- Keeps heat in the back of a press's heated plate, 500 x 700 mm, which runs at up to 220 C and may reach 240 C in a fault. 400 a year.
- It lies loose on the plate, under a cover 23 mm above it. The cover's inside measures 523 x 713 mm, set 5 mm to the rear.
- Leads of 3.6 mm run between blanket and cover.
- From the plate's centre, x the short way, these pass through:
  - eight 13 mm hexagon standoffs at x ±60, y ±86 and ±214;
  - four 14 mm spacers at (±232, ±330);
  - two M12 nuts that turn, at (0, ±150);
  - heater ends at (±200, ±35);
  - probe and earth points at (0, 45), (0, -45) and (0, -110);
  - cut-outs, 28 x 31 mm, at (-160, ±45);
  - the leads' entry at (-195, 0), whose nut, 30 mm across flats, reaches 10 mm below the cover.

240 C is too much for ordinary polyester felt, so the blanket is glass-fibre needle felt. At 15 mm thick it leaves 8 mm under the cover, room for the 3.6 mm leads to cross one another.

It measures 510 x 710 mm, 5 mm past the plate on every side, and still drops inside the cover.

Holes for standoffs and spacers are 13.5 mm, slightly tight, so the felt grips them and stays put without glue. Things that turn, or that need a tool or a terminal, get room: 27 mm round the two nuts, 20 mm at the heater ends, probe and earth points, and 34 x 36 mm at the cut-outs, so a fitter can reach their reset buttons. A slot 76 x 36 mm lets the leads rise from their entry, and clears its nut, which is 34.6 mm over the corners and reaches 2 mm into the blanket.

With this many openings and no loads, it is knife cut flat from sheet.

The model, in FreeCAD:

```python
"""Insulation blanket."""

import FreeCAD as App
import Part
from FreeCAD import Vector

SIDES = (-1, 1)
ARM_Y = 150
FACE_X, FACE_Y = 500, 700
RUN_PITCH = 80
TERMINAL_X = 2.5 * RUN_PITCH
TERMINAL_Y = 35
CUTOUTS = [(-160, s * 45) for s in SIDES]
PROBE_AT, EARTH_AT, COVER_STUD_AT = (0, 45), (0, -45), (0, -110)
SPACER_D = 14
BLANKET_T = 15
CORNER_SCREWS = [(i * 232, j * 330) for i in SIDES for j in SIDES]
SPREADER_HOLES = [(i * 60, j * 64) for i in SIDES for j in SIDES]
SPREADER_SCREWS = [(x, s * ARM_Y + y) for s in SIDES for x, y in SPREADER_HOLES]
HEAD_GLAND_X = -195
TERMINALS = [(i * TERMINAL_X, j * TERMINAL_Y) for i in SIDES for j in SIDES]
HEXAGON = {4: (7, 3.2), 8: (13, 6.8), 10: (16, 8.4), 12: (18, 12)}


def rounded_block(x, y, length, width, radius):
    block = Part.makeBox(
        length, width, BLANKET_T, Vector(x - length / 2, y - width / 2, 0)
    )
    upright = [e for e in block.Edges if e.BoundBox.ZLength > BLANKET_T / 2]
    return block.makeFillet(radius, upright)


def holes(points, diameter):
    return [
        Part.makeCylinder(diameter / 2, BLANKET_T + 2, Vector(x, y, -1))
        for x, y in points
    ]


def slot(x, y, length, width):
    r = width / 2
    h = length / 2 - r
    a, b = Vector(x - h, y - r, -1), Vector(x + h, y - r, -1)
    c, d = Vector(x + h, y + r, -1), Vector(x - h, y + r, -1)
    outline = Part.Wire(
        [
            Part.LineSegment(a, b).toShape(),
            Part.Arc(b, Vector(x + h + r, y, -1), c).toShape(),
            Part.LineSegment(c, d).toShape(),
            Part.Arc(d, Vector(x - h - r, y, -1), a).toShape(),
        ]
    )
    return Part.Face(outline).extrude(Vector(0, 0, BLANKET_T + 2))


cutouts = [rounded_block(x, y, 34, 36, 6) for x, y in CUTOUTS]

tools = holes(SPREADER_SCREWS + CORNER_SCREWS, SPACER_D - 0.5)
tools += holes([PROBE_AT, EARTH_AT, COVER_STUD_AT] + TERMINALS, 20)
tools += holes(
    [(0, s * ARM_Y) for s in SIDES], HEXAGON[12][0] * 1.5
)  # the pressure screws' nuts
tools.append(slot(HEAD_GLAND_X + 20, 0, 40 + 36, 36))  # the leads rise here
tools += cutouts

blanket = rounded_block(0, 0, FACE_X + 10, FACE_Y + 10, 3).cut(tools)

result = blanket
Part.show(result)
```
